Liquid creeps up the spinning shaft of a laboratory homogenizer toward the collet that holds it. This part rides on the shaft and must fling the liquid off first. We need 3,000 a year.

- Shaft: ground steel, 3.175 mm in diameter, turning at up to 35,000 rpm.
- Datum: the lower face of the collet's nut. The part's foot sits 5 mm below it, and the part must not touch the nut.
- A fixed funnel surrounds it, 11.6 mm across level with the nut's face and narrowing evenly to 4 mm at 6.6 mm below. Nothing may rub.
- It must stay in place on the shaft at speed, and when the shaft is pulled out for cleaning.
- It meets samples, water and 70% ethanol, and steam at 121 °C for 15 minutes with the shaft.

A step on the shaft is enough to stop the creep: liquid that reaches it is driven outward along its underside and leaves at the rim. At 4.9 mm across, the rim moves at π x 0.0049 x 583 = 9 m/s.

I make the bush of PTFE, which stands the cleaning and stretches on to the shaft. Its 3.1 mm bore is 0.075 mm under the shaft, a stretch of 2.4%. Heating by 100 °C opens the bore by roughly 0.04 mm, so some grip should remain. Whether it lasts through repeated steaming is to be tested. PTFE doesn't flow like a moulding plastic, so the bush is turned from rod, with a 0.9 mm wall.

It is 4 mm long, which leaves 1 mm below the nut. The lower edge is cut back 0.3 mm over a height of 0.6 mm. That leaves about 0.67 mm to the funnel, where a square corner would leave 0.41 mm.

CAD program (build123d, mm):

```python
"""Upper bush. z = 0 is its foot, 5 mm below the lower face of the collet's nut; z points up toward the nut."""

from build123d import *

UPPER_D = 4.9
UPPER_BORE = 3.1
UPPER_L = 4
LEAD_IN, LEAD_IN_L = 0.3, 0.6  # cut-back of the lower edge: depth, height


def turned(outline):
    """A solid of revolution about z from (r, z) corners."""
    with BuildPart() as solid:
        with BuildSketch(Plane.XZ):
            Polygon(*[(-r, z) for r, z in outline], align=None)
        revolve(axis=Axis.Z)
    return solid.part


outer = UPPER_D
bore = UPPER_BORE
length = UPPER_L

r = outer / 2

result = turned([(bore / 2, 0), (r - LEAD_IN, 0), (r, LEAD_IN_L), (r, length), (bore / 2, length)])
```
